A wearable arm-support device carries its drives and battery in a box on the wearer's back. This part is the box's front half, between a flat metal back plate and the metal chassis. 100 a year, dry indoor use, warm air inside.

Datum: bottom centre of the box on the back plate's rear face.

- Outline 200 x 190 mm, corners 7 mm. The rear half meets it 15 mm behind the plate and must be located sideways.
- The chassis face lies 3 mm behind the plate. Four M5 screws clamp through at 48 mm either side, heights 48 and 140.
- Nuts 7.9 mm across stand 2 mm off the plate at 52 and 88 mm either side, height 17.
- A 40 mm fan, holes 32 x 32, blows in at height 134, through a window in the plate 72 mm wide, heights 112 to 172. Air leaves at both sides near height 155 and below, beside the battery.
- The rear half has a cable recess in each side, 23 mm deep, heights 83 to 126; close its front.
- An 8 mm grommet at top centre must lift out with its leads.

The box is a cover clamped between two metal plates, so stiffness is not the issue; shape and heat are. ABS stands the warm air, and at 100 a year filament printing needs no mould. The floor lies on the bed and nothing needs supports.

The floor is 2 mm and the walls 2.6 mm. Four 16 mm bosses raise the floor to the chassis at 3 mm. Plastic alone would not stay tight there: with a plain 5.5 mm hole, a screw at 3 kN would press its boss with 17 MPa, under which warm ABS creeps and the screw goes slack. So the four holes are 8.2 mm and take sleeves of aluminium 6061-T6, 8 mm outside, 5.5 mm inside and 3 mm long, that carry the clamping force from plate to chassis. On their 26.5 mm² it makes 113 MPa, less than half of what that alloy yields at. A boss that prints higher than its sleeve is rubbed down flush, or the plastic would take the force again. Holes of 8.9 mm clear the plate's nuts.

A lip 1.2 mm thick and 2.5 mm high locates the rear half. It is cut away at the cable recesses, where a solid block up to the seam closes their front. The fan blows through a 38 mm opening with six 1.6 mm bars. Air leaves by 3.6 mm slots, eight in each side and five below on each side of the battery; the side slots stand upright in the print, so they bridge only their own width. The grommet's notch is open at the seam, so leads lift out with their plugs on.

CAD program (build123d, mm):

```python
"""Box base."""

from build123d import *

CLEAR = {2.5: 2.9, 3: 3.4, 4: 4.5, 5: 5.5}  # ISO 273 medium
BOX_W = 200
BOX_H = 190
BOX_D = 62
BOX_R = 7
BOX_WALL, BOX_FLOOR, BOX_SEAM, BOX_LIP = 2.6, 2, 15, 1.2
WELL_Z = 83
WELL_H = 43
WELL_D = 23
VENT_X, VENT_Z, VENT_H, VENT_W, VENT_SLOT, VENT_PITCH = -8, 155, 52, 11, (8, 3.6), 6
FAN_Z = 134
FAN_BORE = 38
FAN_HOLES = (32, 32)
GRILLE_BAR = 1.6
GROMMET_D = 8
BOX_SCREWS = [(y, z) for y in (-48, 48) for z in (48, 140)]  # M5
SLEEVE_HOLE = 8.2  # for aluminium sleeves 8 x 5.5 x 3, which carry the screws' clamping force
CHASSIS_X = 3
DECK_HALF = 32.6
HIP_SCREWS = [(y, z) for y in (52, 88) for z in (-17, 17)]
CLINCH = (5.4, 0.9, 7.9, 2)  # M4 self-clinching nut: diameter and length of shank and body
DOWN = (Align.CENTER, Align.CENTER, Align.MAX)


def facing(point, way):
    """A place whose z axis points along way."""
    return Plane(origin=point, z_dir=way).location


def grid(size):
    return [(x * size[0] / 2, y * size[1] / 2) for x in (-1, 1) for y in (-1, 1)]


def block(x, y, z, mode=Mode.ADD):
    """A box between two values on each axis."""
    add(Solid.make_box(*(abs(b - a) for a, b in (x, y, z)), Plane((min(x), min(y), min(z)))), mode=mode)


def panel(x, y, r=0, mode=Mode.ADD):
    """A rectangle between two values on each axis, with corners of radius r."""
    with Locations((sum(x) / 2, sum(y) / 2)):
        size = abs(x[1] - x[0]), abs(y[1] - y[0])
        RectangleRounded(*size, r, mode=mode) if r else Rectangle(*size, mode=mode)


def bore(d, depth):
    Cylinder(d / 2, depth, align=DOWN, mode=Mode.SUBTRACT)


def box_outline(inset):
    with BuildSketch(Plane.YZ) as outline:
        panel((inset - BOX_W / 2, BOX_W / 2 - inset), (inset, BOX_H - inset), BOX_R - inset)
    return outline.sketch


def box_slice(inset, near, far, mode=Mode.ADD):
    """The box's outline, inset, from near to far behind the back plate."""
    extrude(Pos(-near, 0, 0) * box_outline(inset), amount=far - near, dir=(-1, 0, 0), mode=mode)


HIP_NUTS = [(side * y, z) for side in (-1, 1) for y, z in HIP_SCREWS]

edge = BOX_W / 2
with BuildPart() as base:
    box_slice(0, 0, BOX_SEAM)
    box_slice(BOX_WALL - BOX_LIP, BOX_SEAM, BOX_SEAM + 2.5)
    box_slice(BOX_WALL, BOX_FLOOR, BOX_D, Mode.SUBTRACT)
    chamfer(base.faces().sort_by(Axis.X)[-1].edges(), 1)
    for side in (-1, 1):
        # front wall of the cable well, with the lip cut back behind it
        block((-BOX_FLOOR, -BOX_SEAM), (side * (edge - WELL_D - 2), side * (edge - 1)), (WELL_Z - 2, WELL_Z + WELL_H + 2))
        block((-BOX_SEAM, -BOX_D), (side * (edge - WELL_D), side * edge), (WELL_Z - 2.3, WELL_Z + WELL_H + 2.3), Mode.SUBTRACT)
        # vent over the motor driver
        with BuildSketch(Plane(origin=(VENT_X, side * edge, VENT_Z), x_dir=(1, 0, 0), z_dir=(0, -side, 0))):
            RectangleRounded(VENT_W, VENT_H, 3)
        extrude(amount=0.8, taper=45, mode=Mode.SUBTRACT)
        # the air leaves by its slots, and by more beside the battery
        for origin, inward, count in (((VENT_X, side * edge, VENT_Z), (0, -side, 0), 8), ((VENT_X, side * (DECK_HALF + 14), 0), (0, 0, 1), 5)):
            with BuildSketch(Plane(origin=origin, x_dir=(1, 0, 0), z_dir=inward)), GridLocations(0, VENT_PITCH, 1, count):
                SlotOverall(*VENT_SLOT)
            extrude(amount=BOX_WALL + 1, mode=Mode.SUBTRACT)
    with Locations(*[facing((-CHASSIS_X, y, z), (-1, 0, 0)) for y, z in BOX_SCREWS]):
        Cylinder(8, CHASSIS_X - BOX_FLOOR, align=DOWN)
        bore(SLEEVE_HOLE, CHASSIS_X)
    with Locations(*[facing((0, y, z), (1, 0, 0)) for y, z in HIP_NUTS if z > 0]):
        bore(CLINCH[2] + 1, BOX_FLOOR)  # room for the back plate's nuts
    with BuildSketch(Plane.YZ), Locations((0, FAN_Z)):  # the fan's grille and screws
        Circle(FAN_BORE / 2)
        with GridLocations(0, FAN_BORE / 7, 1, 6):
            Rectangle(FAN_BORE, GRILLE_BAR, mode=Mode.SUBTRACT)
        with Locations(*grid(FAN_HOLES)):
            Circle(CLEAR[4] / 2)
    extrude(amount=-BOX_FLOOR, mode=Mode.SUBTRACT)
    # the grommet's notch opens with the lid, and the leads lift out with their plugs on
    with BuildSketch(Plane.XY.offset(BOX_H)), Locations((-BOX_SEAM, 0)):
        SlotOverall(2 * GROMMET_D, GROMMET_D)
    extrude(amount=-BOX_WALL - 1, mode=Mode.SUBTRACT)

result = base.part
```
